Each of 200,000 sinks a year cools one plug-in module through a cage roof 0.25 mm thick: 3.5 W, at most 40 K above air passing front to rear at 2.5 m/s. With y from the front of the roof's window and z from the roof's top, the window is 14.2 wide and free to y 30.85; the module slides in beneath from the front, its top at z -0.65 to -0.25, and must lift the sink by about 0.35 at the lower height. A clip presses at z 1.4 on places 2.2 wide, 5.6 either side of the middle, at y -0.9 to 0.1 and 37.8 to 38.7, with rails 8.25 from the middle; the next sink is 19 away, either roof edge may carry folded tabs 0.3 thick, 1.1 in from the line between the sinks, at y 15.6 (3 long) and 35.2 (4 long), and two lanes for 2 mm light pipes must run lengthwise.

The sink rests on the roof by its rim, and its pad hangs 1.0 through the window, so a module at the lower height lifts it 0.35. The pad is 13.9 wide, which leaves 0.15 a side as a guide. A 20 degree ramp at its front starts above the roof's underside, so the module cannot hit a square end.

Aluminium 6063 is extruded with six fins, then cross-cut into 72 pins. Base and pins offer about 2,070 mm²; at an assumed 60 W/m²K, 3.5 W means 28 K. Gaps of 1.3 between paired fins are 3.9 deep, about the limit for an extrusion die. The pairs stand 2.35 apart, which makes the light-pipe lanes.

The cross cuts leave a bare ledge at each end for the clip. Reliefs 0.5 deep clear the folded tabs. They are milled in both edges, so one sink fits either port. Anodising finishes it.

The model, in FreeCAD:

```python
"""Heat sink.

y runs rearward and z up, as in the brief, but the front of the roof's window is at y 11.9 and the roof's top at z 9.4.
"""

from math import radians, tan

import FreeCAD as App
import Part
from FreeCAD import Vector

PORT_H = 8.9
MODULE_H = 8.5
SIDES = (-1, 1)
T = 0.25
ROOF_Z = PORT_H + 2 * T
FLAP_TIP_Y = 12.85
STOP_Y = FLAP_TIP_Y + 29.9
WINDOW_W, WINDOW_Y = 14.2, 11.9  # roof window for the sink's pad
ROOF_TABS = ((5.5, 2, 1), (27.5, 3, -1), (47.1, 4, 1))
SINK_W, SINK_Y, SINK_H, BASE_Z, LEDGE_Z = 18.6, (8.5, 51.3), 6.5, 11, 10.8
FIN_W, FIN_X = 1.2, (-7.3, -4.8, -1.25, 1.25, 4.8, 7.3)
ROWS, ROW_PITCH, ROW_Y, ROW_L = 12, 3, 12.9, 1
LIFT, PAD_PLAY = 0.35, 0.15
RAMP_H, RAMP_ANGLE = 0.8, 20  # the module lifts the pad by a ramp that begins inside the roof
RAMP_L = RAMP_H / tan(radians(RAMP_ANGLE))
PAD_W, PAD_Y, PAD_Z = WINDOW_W - 2 * PAD_PLAY, (WINDOW_Y + PAD_PLAY, STOP_Y - PAD_PLAY), T + MODULE_H - LIFT
RELIEFS = [(y, length + 2) for y, length, _ in ROOF_TABS[1:]]  # over the tabs folded down on the roof
RELIEF_H, RELIEF_IN, RELIEF_R = 0.5, 1.7, 1.4

front, rear = SINK_Y
row_ys = [ROW_Y + n * ROW_PITCH for n in range(ROWS)]

base = Part.makeBox(SINK_W, rear - front, LEDGE_Z - ROOF_Z, Vector(-SINK_W / 2, front, ROOF_Z))

# cross rows carry the pins, with a ledge at each end
rows = [
    Part.makeBox(SINK_W, ROW_L, BASE_Z - LEDGE_Z, Vector(-SINK_W / 2, y - ROW_L / 2, LEDGE_Z))
    for y in row_ys
]
pins = [
    Part.makeBox(FIN_W, ROW_L, PAD_Z + SINK_H - BASE_Z, Vector(x - FIN_W / 2, y - ROW_L / 2, BASE_Z))
    for x in FIN_X
    for y in row_ys
]

# the pad, with the ramp that the module meets
profile = [
    (PAD_Y[0] + RAMP_L, PAD_Z),
    (PAD_Y[1], PAD_Z),
    (PAD_Y[1], ROOF_Z),
    (PAD_Y[0], ROOF_Z),
    (PAD_Y[0], PAD_Z + RAMP_H),
]
outline = Part.makePolygon([Vector(-PAD_W / 2, y, z) for y, z in profile + profile[:1]])
pad = Part.Face(outline).extrude(Vector(PAD_W, 0, 0))

sink = base.multiFuse(rows + pins + [pad])

for y, length in RELIEFS:
    for s in SIDES:
        relief = Part.makeBox(
            2 * RELIEF_IN, length, RELIEF_H,
            Vector(s * SINK_W / 2 - RELIEF_IN, y - length / 2, ROOF_Z),
        )
        upright = [e for e in relief.Edges if e.BoundBox.ZLength > RELIEF_H / 2]
        sink = sink.cut(relief.makeFillet(RELIEF_R, upright))

result = sink.removeSplitter()
Part.show(result)
```
